Background: a motor with a planetary reducer drives a vertical shaft through two spur gears. This part holds the reducer beside the shaft and closes the gear guard from below.

Measured from the shaft's axis, with the support block's top as zero height:

- The block has two M6 threads, 32 mm to either side. The shaft bearing's inner ring, 20.4 mm across, is flush with its top.
- The reducer hangs below, 58.5 mm behind. It has a 40 x 3 mm pilot and four M5 threads on a 49.5 mm square.
- Both gears' undersides run at 12 mm height. Their backlash must be adjustable.
- The guard is 90 mm wide, from 21 in front to 103.5 behind, with rear corners of 20 mm radius. Its M4 screws are at 49 to either side, 14 behind.
- A beam's face is 23 mm in front.
- Peak gear force 910 N, of which 850 N is tangential; shaft torque 16.6 N m.
- Ten a year.

The centre distance decides how the gears mesh, so the plate is milled, with the reducer's 40 mm pilot bore and the other holes in one piece of 6061.

At 8 mm it takes the 3 mm pilot and leaves 4 mm under the gears. The reducer's screws are put in from above. Button heads, 2.75 high, pass under the large gear with 1.25 to spare.

The two screws into the block have 6.6 mm holes. That play of 0.3 any way lets the fitter set the backlash before tightening. Each screw then holds up to about 600 N by friction, from the gear force and the torque together.

A 25 mm hole clears the shaft and the bearing's inner ring. The outline follows the guard, with an ear on each side for its M4 threads. The front edge stays 2 mm off the beam.

CAD program (build123d, mm):

```python
"""Drive plate."""

from typing import NamedTuple
from build123d import *

UP = Vector(0, 0, 1)
DOWN = -UP
SIDES = (-1, 1)
PITCH = {3: 0.5, 4: 0.7, 5: 0.8, 6: 1.0, 8: 1.25, 12: 1.0, 14: 2.0, 16: 1.5, 22: 1.5}
TAP_DRILL = {3: 2.5, 4: 3.3, 5: 4.2, 6: 5.0, 8: 6.8}
CLEARANCE = {3: 3.4, 4: 4.5, 5: 5.5, 6: 6.6, 8: 9.0}
COUNTERBORE = {4: 8, 5: 10, 8: 15}
LEAD_IN = 0.5


class Bore(NamedTuple):
    at: Vector  # its mouth
    out: Vector  # the way the mouth looks
    d: float
    depth: float
    kind: str  # through, flat (floor), seat (bored, with a lead-in), tap, blind tap


def clear(points, out, size, depth, sink=0):
    """Clearance holes for screws of that size, counterbored sink deep."""
    holes = [Bore(Vector(p), out, CLEARANCE[size], depth, "through") for p in points]
    return holes + [Bore(Vector(p), out, COUNTERBORE[size], sink, "flat") for p in points if sink]


def tapped(points, out, size, depth, blind=True):
    return [Bore(Vector(p), out, size, depth, "blind tap" if blind else "tap") for p in points]


def bored(at, out, d, depth, kind="seat"):
    return [Bore(Vector(at), out, d, depth, kind)]


def grid(across, along, z=0, x=0, y=0):
    """The four corners of a hole pattern about (x, y)."""
    return [(x + i * across / 2, y + j * along / 2, z) for i in SIDES for j in SIDES]


def mirrored(half):
    """A closed outline from its right half, given from the bottom up."""
    return half + [(-x, *rest) for x, *rest in reversed(half)]


MODULE = 1.5
DRIVE_PLATE_T = 8
DRIVE_PLATE_SCREWS = 64
SHAFT_TEETH = 26
DRIVE_TEETH = 52
GEAR_CENTRES = MODULE * (SHAFT_TEETH + DRIVE_TEETH) / 2
GUARD_HALF = 45
GUARD_FRONT = -21
GUARD_BOSS = 10
GUARD_POINTS = [(s * (GUARD_HALF + GUARD_BOSS / 2 - 1), 14, DRIVE_PLATE_T) for s in SIDES]
REDUCER_PILOT = (40, 3)
REDUCER_HOLES = 49.5
DRIVE_PLATE_POINTS = [(s * DRIVE_PLATE_SCREWS / 2, 0, 0) for s in SIDES]
GUARD_OUTLINE = mirrored([(GUARD_HALF, GUARD_FRONT, 1), (GUARD_HALF, GEAR_CENTRES + GUARD_HALF, 20)])
DRIVE_PLATE_OUTLINE = mirrored([(GUARD_HALF, GUARD_FRONT, 3), (GUARD_HALF + GUARD_BOSS, 4, 6), (GUARD_HALF + GUARD_BOSS, 22, 6), (GUARD_HALF, 36, 8), GUARD_OUTLINE[1]])
REDUCER_POINTS = grid(REDUCER_HOLES, REDUCER_HOLES, DRIVE_PLATE_T, y=GEAR_CENTRES)
DRIVE_PLATE_HOLES = (bored((0, GEAR_CENTRES, 0), DOWN, REDUCER_PILOT[0], DRIVE_PLATE_T) + bored((0, 0, 0), DOWN, 25, DRIVE_PLATE_T, "through")
                     + clear(DRIVE_PLATE_POINTS, DOWN, 6, DRIVE_PLATE_T)  # the play of these two screws sets the backlash
                     + clear(REDUCER_POINTS, UP, 5, DRIVE_PLATE_T) + tapped(GUARD_POINTS, UP, 4, DRIVE_PLATE_T, blind=False))
CUT = Mode.SUBTRACT
STANDING = (Align.CENTER, Align.CENTER, Align.MIN)


def outline(corners):
    """A face through corners (x, y) or (x, y, radius)."""
    with BuildSketch() as sketch:
        Polygon(*[corner[:2] for corner in corners], align=None)
        for x, y, *radius in corners:
            if radius:
                fillet(sketch.vertices().sort_by_distance((x, y, 0))[0], radius[0])
    return sketch.sketch


def prism(corners, start, end, plane=Plane.XY, mode=Mode.ADD):
    extrude(plane.offset(start) * outline(corners), end - start, dir=plane.z_dir, mode=mode)


def turn(corners, plane=Plane.XY, mode=Mode.ADD):
    """Revolves (radius, height) corners about the plane's normal."""
    revolve(plane * (Plane.XZ * outline(corners)), Axis(plane.origin, plane.z_dir), mode=mode)


def rod(at, way, d, length, mode=Mode.ADD):
    with Locations(Plane(at, z_dir=way)):
        Cylinder(d / 2, length, align=STANDING, mode=mode)


def drill(holes):
    for at, out, d, depth, kind in holes:
        rod(at, -out, d, depth, CUT)
        if kind == "blind tap":
            rod(at, -out, TAP_DRILL[d], depth + 2 * PITCH[d], CUT)
        if kind == "seat":
            turn([(0, 0), (0, -LEAD_IN), (d / 2, -LEAD_IN), (d / 2 + LEAD_IN, 0)], Plane(at, z_dir=out), CUT)


corners = DRIVE_PLATE_OUTLINE
start = 0
end = DRIVE_PLATE_T
holes = DRIVE_PLATE_HOLES

with BuildPart() as piece:
    prism(corners, start, end)
    drill(holes)

result = piece.part
```
